Midway between its two end wheels, each rubber track of a 165 kg slope mower needs a wheel that presses it to the ground. The wheel turns on a fixed axle. Datum: the axle's centre.

- The track's inner running face lies 75 mm below.
- Guide lugs on the track stand 34 mm apart at their roots and rise 30 mm from the running face.
- The wheel's top passes through a 32 mm wide slot in a shelf, whose underside lies 54 mm above.
- The beam's walls are 80 mm apart inside, centred on the track.
- Axle: 20 mm.
- Loads: 1,600 N upward when the machine rocks over a stone; 400 N sideways at the rim on a bank.
- Mud and water all season, without greasing.
- 1,000 a year, without dies.

Two sealed 6204 bearings fit the 20 mm axle and need no grease. The wheel is built round them.

Side load decides their spacing. In a hub 50 mm long their centres are 36 mm apart, so 400 N at the rim adds 400 × 75 / 36 = 830 N to each. That is modest for this size of bearing.

The running face sets the diameter at 150 mm. The rim is 26 mm wide, which leaves 4 mm to each guide lug and 3 mm to each edge of the shelf's slot.

Cast steel suits the shape: a 9 mm rim and a 9 mm web of equal thickness, blended by radii into a 66 mm hub. Sand casting needs only a pattern.

The rim and hub are then turned, with a 47 mm seat, 14 mm deep, at each end. The 41 mm bore between the seats leaves a 3 mm shoulder behind each bearing.

The model, in FreeCAD:

```python
"""Roller, about the axle's centre; the axle, level in the machine, lies along z here."""

import math
import FreeCAD as App
import Part
from FreeCAD import Vector

ROLLER_R = 75
RIM_W, RIM_T, WEB_T, HUB_W, HUB_D, HUB_END = 26, 9, 9, 50, 66, (60, 10)
WHEEL_BEARING = (20, 47, 14)
SEAT_FIT = 0.02


def outline(*corners):
    """Face in the xz plane with these corners, (x, z) or (x, z, radius)."""
    points, arcs, ends = [Vector(c[0], 0, c[1]) for c in corners], [], []
    for k, corner in enumerate(corners):
        p = points[k]
        a, b = (p - points[k - 1]).normalize(), (points[(k + 1) % len(points)] - p).normalize()
        if len(corner) > 2:
            r, turn = corner[2], math.acos(a.dot(b)) / 2
            back = r * math.tan(turn)
            middle = p + (b - a).normalize() * (r / math.cos(turn) - r)
            ends.append((p - a * back, p + b * back))
            arcs.append(Part.Arc(ends[-1][0], middle, ends[-1][1]).toShape())
        else:
            ends.append((p, p))
            arcs.append(None)
    edges = []
    for k, arc in enumerate(arcs):
        edges.append(Part.LineSegment(ends[k - 1][1], ends[k][0]).toShape())
        if arc:
            edges.append(arc)
    return Part.Face(Part.Wire(edges))


def wheel_section(radius):
    """Half section of a wheel without its bore."""
    hub, rim, web, inner, (end, step) = HUB_D / 2, RIM_W / 2, WEB_T / 2, radius - RIM_T, HUB_END
    nose = [(end / 2 - 0.5, HUB_W / 2), (end / 2, HUB_W / 2 - 0.5), (end / 2, HUB_W / 2 - step), (hub - 0.6, HUB_W / 2 - step)]
    half = [*nose, (hub, web, 5), (inner - 1, web, 4), (inner, rim), (radius - 1, rim), (radius, rim - 1)]
    return outline((0, HUB_W / 2), *half, *[(c[0], -c[1], *c[2:]) for c in half[::-1]], (0, -HUB_W / 2))


def bore_section(seat, width):
    """Half section of the bore, with a bearing seat and a chamfered mouth at each end."""
    seat_r, bore_r, end = (seat - SEAT_FIT) / 2, seat / 2 - 3, HUB_W / 2
    half = [(0, end), (seat_r + 0.5, end), (seat_r, end - 0.5), (seat_r, end - width), (bore_r, end - width)]
    return outline(*half, (bore_r, 0), *[(x, -z) for x, z in half[::-1]])


radius = ROLLER_R

_, seat, width = WHEEL_BEARING
body = wheel_section(radius).revolve(Vector(0, 0, 0), Vector(0, 0, 1), 360)
bore = bore_section(seat, width).revolve(Vector(0, 0, 0), Vector(0, 0, 1), 360)  # N7 seats for 6204

result = body.cut(bore)
Part.show(result)
```
